- Dust container of a robot vacuum. It lifts straight up out of its bay, and the owner must see how full it is.
- Datum: robot's middle x = 0, floor z = 0, y to the tail; mm.
- Bay: floor z 13.5, where it is 131 wide, from y 26 to 69.5; walls lean out 3° upward. Each side wall has a pocket for ledge and clip, out to x ±70.8, from y 47.5 to 60.5 and from z 55 up.
- Air enters in front through 58 × 18, centred on x 0, z 32, and leaves behind through 56 × 14, centred on x 22.5, z 27.5. Each port has a 3 mm foam seal to squeeze to 2; the seals' seats are set back into the bay's walls, lean with them and meet the bay's floor level at y 24.5 and 71.
- Inlet flap: rubber, 62 × 25 × 1, glued to the bin's inner face above the inlet. The air lifts it, and it falls shut when the fan stops.
- Filter: wedge frame 75 × 52 × 12 with foam on its rear face; it drops in from above, between x −18 and 57.
- Lid: sits at z 73.4; its two clips hook inward at y 54, z 60, to x ±68.
- Holds at least 220 ml and 0.1 kg of dust ahead of the filter; rinsed under the tap.
- 100,000 a year.

Being able to see the dust calls for a clear plastic, and a bin that is dropped and rinsed calls for a tough one: polycarbonate, moulded with 2 mm walls.

All four sides lean out 3°, like the bay. The bin wedges down onto both foam seals at the end of its travel: it rubs them only over the last 19 mm, which is 1 mm of squeeze / tan 3°. The lean is also the mould's draft.

Two rails stand inside, beside the filter. Their faces lean by 0.5°, so pushing the filter down presses its foam against the rear wall. Ahead of it the room is about 129 × 30 × 58 mm, or 225 ml, and the space beside the filter adds about 30. After the lid's share some 250 ml remain.

The inlet's lower edge is 7.5 mm above the inner floor, which holds back only the lowest 30 ml or so of settled dust; the flap keeps a fuller load in when the fan stops. On each side a ledge 10 mm wide, with its underside at z 60, stands 1 mm proud for the lid's clip.

CAD program (FreeCAD, mm):

```python
"""Bin."""

import math
import FreeCAD as App
import Part
from FreeCAD import Vector

FINE = 0.6  # degrees: draft on tall ribs and cores
HULL = 3.5
THIN = 2


def tan(degrees):
    return math.tan(math.radians(degrees))


BELLY = 10
FLOOR = BELLY + HULL
PLATE_TOP = 75.4
BIN_X, BIN_Y, BIN_TOP, BIN_LEAN = 65, (26.5, 69), PLATE_TOP - THIN, 3
INLET, OUTLET = (0, 32, 58, 18), (22.5, 27.5, 56, 14)  # x and z of the middle, width, height
FILTER_X = (-18, 57)
FILTER_Y = 56.5
FILTER_TOP = 67
RAIL_LEAN = 0.5
HOOK_X, HOOK_Y, HOOK_Z = 68.8, 54, 60  # the catches of the bin's lid


def grown(points, by, r, z):
    """A counter-clockwise, right-angled polygon on z moved outward, its corners rounded."""
    corners = []
    for a, b, c in zip(points[-1:] + points[:-1], points, points[1:] + points[:1]):
        a, b, c = Vector(*a, z), Vector(*b, z), Vector(*c, z)
        u, v = (b - a).normalize(), (c - b).normalize()
        corner = b + Vector(u.y + v.y, -u.x - v.x, 0) * by
        radius = r and r + math.copysign(1, u.cross(v).z) * by
        middle = corner + (v - u) * (radius * (1 - math.sqrt(0.5)))
        corners.append((corner - u * radius, middle, corner + v * radius))
    edges = []
    for (start, middle, end), following in zip(corners, corners[1:] + corners[:1]):
        if r:
            edges.append(Part.Arc(start, middle, end).toShape())
        edges.append(Part.LineSegment(end, following[0]).toShape())
    return Part.Wire(edges)


def prism(points, z0, z1, r, draft, grow=0):
    """A polygon, at size on z0, that tapers toward z1; with a negative draft it widens."""
    far = grow - abs(z1 - z0) * tan(draft)
    return Part.makeLoft([grown(points, grow, r, z0), grown(points, far, r, z1)], True, True)


def block(x0, x1, y0, y1, z0, z1, r, draft, grow=0):
    return prism([(x0, y0), (x1, y0), (x1, y1), (x0, y1)], z0, z1, r, draft, grow)


def bin_room(grow, z0, z1):
    """The bin's outside, grown: it leans out toward the top."""
    return block(-BIN_X, BIN_X, *BIN_Y, z0, z1, 5, -BIN_LEAN, grow + (z0 - FLOOR) * tan(BIN_LEAN))


def port(spec, y, way, y0=-3.5, y1=3.5):
    """An air window, along y, through a face that leans like the bin's front (way -1) or rear (+1) and meets the floor at y."""
    x, z, w, h = spec
    y += way * (z - FLOOR) * tan(BIN_LEAN)
    window = Part.makeBox(w, y1 - y0, h, Vector(x - w / 2, y + y0, z - h / 2))
    return window.makeFillet(3, [e for e in window.Edges if e.BoundBox.YLength > 1])


tub = bin_room(0, FLOOR, BIN_TOP)
tub = tub.fuse(block(0.2 - HOOK_X, HOOK_X - 0.2, HOOK_Y - 5, HOOK_Y + 5, BIN_TOP, HOOK_Z, 0, FINE)).removeSplitter()
tub = tub.cut(bin_room(-THIN, FLOOR + THIN, BIN_TOP))
for x, way in zip(FILTER_X, (-1, 1)):  # the rails wedge the filter against its gasket
    rail = [
        (x - way * 3, FILTER_Y - 2.4),
        (x + way * 2.6, FILTER_Y - 2.4),
        (x + way * 2.6, BIN_Y[1] + 8),
        (x + way * 0.2, BIN_Y[1] + 8),
        (x + way * 0.2, FILTER_Y),
        (x - way * 3, FILTER_Y),
    ]
    tub = tub.fuse(prism(rail[::way], FLOOR + 1, FILTER_TOP, 0.6, RAIL_LEAN).common(bin_room(-1, FLOOR + 1, BIN_TOP)))
tub = tub.removeSplitter()
tub = tub.cut(port(INLET, BIN_Y[0], -1)).cut(port(OUTLET, BIN_Y[1], 1, -2.6))

result = tub.removeSplitter()
Part.show(result)
```
